Each leg of a walking toy turns about a hip that is split fore and aft. This piece is the front half; 900,000 are needed a year. Measure from the hip's centre: x outward, y up, z forward from the split.

- A pivot arm, 5 mm across, lies along z and ends at 10 mm. The hip rocks on it by 11° each way.
- The arm belongs to an upright bar, 4 mm thick in x with a round core of 5 mm, reaching 4.5 mm in z and 16.8 mm up and down.
- The outside shows in a spherical socket of 26.5 mm radius.
- At x = -27 a crank takes the hip's inner end in a round socket of 8.1 mm. It pushes with 136 N across, along z, when the leg is blocked in mid-stroke.
- The thigh ends in a T-shaped tongue, 4 mm deep on each side of the split, with 2.9 mm holes that let the screws through: 29 mm high from x = 11.8 to 17.6, then 20 mm high.
- The rear half takes 2.6 x 16 mm tapping screws at x = 15, y = ±11.5.

The hip slides on its pivot, in its crank and near its socket, so I mould it in acetal, which runs well on other plastics and, greased, on itself.

The outside is a sphere of 26 mm radius, 0.5 mm clear of the socket. Behind it a hub tapers to a tail with a ball of 8 mm. The tail is solid. The crank's push is square to the split, and nothing there keeps the halves from sliding on each other, so each bends alone under half the push: 68 N at 6.5 mm from the ball's centre bends a half-round of 3.4 mm radius to 59 MPa. Acetal yields at about 65 MPa, so the tail holds, but with little to spare. Further out the piece is hollow, with walls of about 2 mm.

A bore of 5.2 mm takes the arm. The slot round the bar is 11.4 mm wide: where the bar leaves the hub, 13 mm from the centre, 11° of tilt moves it 2.5 mm sideways.

A pocket holds the thigh's tongue. The screw heads sit 6.2 mm from the split, so 9.8 mm of each screw reaches past the split: 4 mm through the tongue, and 5.8 mm, or 2.2 diameters, into the rear half's plastic. That is enough to clamp the thigh between the halves.

CAD program (CadQuery, mm):

```python
"""Front hip dome. Half a hip; the half with the screws' heads faces forward."""

import math
import cadquery as cq

WALL, DRAFT = 2, 1
CLEAR, HEAD_ROOM, TOWER = 2.9, 5.4, 8.6  # round a 2.6 mm tapping screw
DOME_R = 26
SPIDER_D = 5
SPIDER_ARM = 10
SPIDER_BAR = (9, 4)
DOME_SCREWS, TENON_T, DOME_SEAT = [(15, 11.5), (15, -11.5)], 4, 6.2
TAIL_L = 27
TAIL_BALL = 8


def polar(r, angle, centre=(0, 0)):
    return centre[0] + r * math.cos(math.radians(angle)), centre[1] + r * math.sin(math.radians(angle))


def bearing(a, b):
    return math.degrees(math.atan2(b[1] - a[1], b[0] - a[0]))


def inset(points, by):
    """The corners of a polygon that runs anticlockwise, moved in."""
    out = []
    for before, corner, after in zip([points[-1], *points], points, [*points[1:], points[0]]):
        first, turn = bearing(before, corner), (bearing(corner, after) - bearing(before, corner) + 180) % 360 - 180
        out.append(polar(by / math.cos(math.radians(turn / 2)), first + turn / 2 + 90, corner))
    return out


def pegs(points, d, root, tip, draft=DRAFT):
    """Round bosses, or the pins that form holes: d across at the tip."""
    high = abs(tip - root)
    peg = cq.Solid.makeCone(
        d / 2 + high * math.tan(math.radians(draft)), d / 2, high, dir=cq.Vector(0, 0, tip - root)
    )
    return (
        cq.Workplane("XY", origin=(0, 0, root))
        .pushPoints(points)
        .eachpoint(lambda loc: peg.moved(loc), True)
    )


def lead_ins(points, d, mouth, deep):
    """Chamfers at the mouths of holes; deep has the sign of the way in."""
    past = math.copysign(0.1, deep)
    return pegs(points, d - 0.2, mouth - past, mouth + deep + past, 45)


ORIGIN = [(0, 0)]


def hip_ball(wall):
    """The upper half of the dome, the hub behind it and the tail that the crank carries round; X outward."""
    r, hub = DOME_R - wall, 13 - wall
    rim = polar(r, 66 - 2.6 * wall)
    profile = (
        cq.Workplane("XY")
        .moveTo(r, 0)
        .threePointArc(polar(r, 35), rim)
        .lineTo(8 + wall, hub)
        .lineTo(-7 + wall / 2, hub)
    )
    if wall:
        profile = profile.lineTo(-18.5 + wall / 2, 4.6 - wall).lineTo(-19 + wall / 2, 0)
    else:
        neck = polar(TAIL_BALL / 2, 46, (-TAIL_L, 0))
        profile = (
            profile.lineTo(-20.5, 3.4)
            .lineTo(*neck)
            .threePointArc((-TAIL_L, TAIL_BALL / 2), (-TAIL_L - TAIL_BALL / 2, 0))
        )
    return profile.close().revolve(180, (0, 0, 0), (1, 0, 0))


def thigh_tenon(foot, play=0):
    x, y = DOME_SCREWS[0]
    outline = [(x - 3.2, -y - 3), (x + 2.6, -y - 3), (x + 4.5, -10), (x + 14, -10), (x + 14, 10), (x + 4.5, 10), (x + 2.6, y + 3), (x - 3.2, y + 3)]
    return (
        cq.Workplane("XY", origin=(0, 0, foot))
        .polyline(inset(outline, -play))
        .close()
        .workplane(offset=TENON_T - foot)
        .polyline(inset(outline, 0.06 - play))
        .close()
        .loft(ruled=True)
    )


cavity = (
    hip_ball(WALL)
    .cut(pegs(DOME_SCREWS, TOWER - 0.4, 30, TENON_T))
    .cut(pegs(ORIGIN, SPIDER_D + 3.4, 20, 4))
)

# the cross's arm and bar
bar_top = SPIDER_BAR[0] / 2 + 0.2
arm = pegs(ORIGIN, SPIDER_D + 0.2, 0, SPIDER_ARM + 0.7, 0.5)
bar = cq.Workplane("XY", origin=(0, 0, -1)).rect(11.4, 40).extrude(bar_top + 1, taper=DRAFT)

# room for the screws' heads, and for their shanks through the floor
heads = pegs(DOME_SCREWS, HEAD_ROOM, 30, DOME_SEAT, 0.6)
shanks = cq.Workplane("XY", origin=(0, 0, -0.5)).pushPoints(DOME_SCREWS).circle(CLEAR / 2).extrude(30.5)

half = (
    hip_ball(0)
    .cut(cavity)
    .cut(arm)
    .cut(bar)
    .cut(lead_ins(ORIGIN, SPIDER_D + 0.3, bar_top, 0.4))
    .cut(thigh_tenon(-1, 0.11))
    .cut(heads)
    .cut(shanks)
)

result = half
```
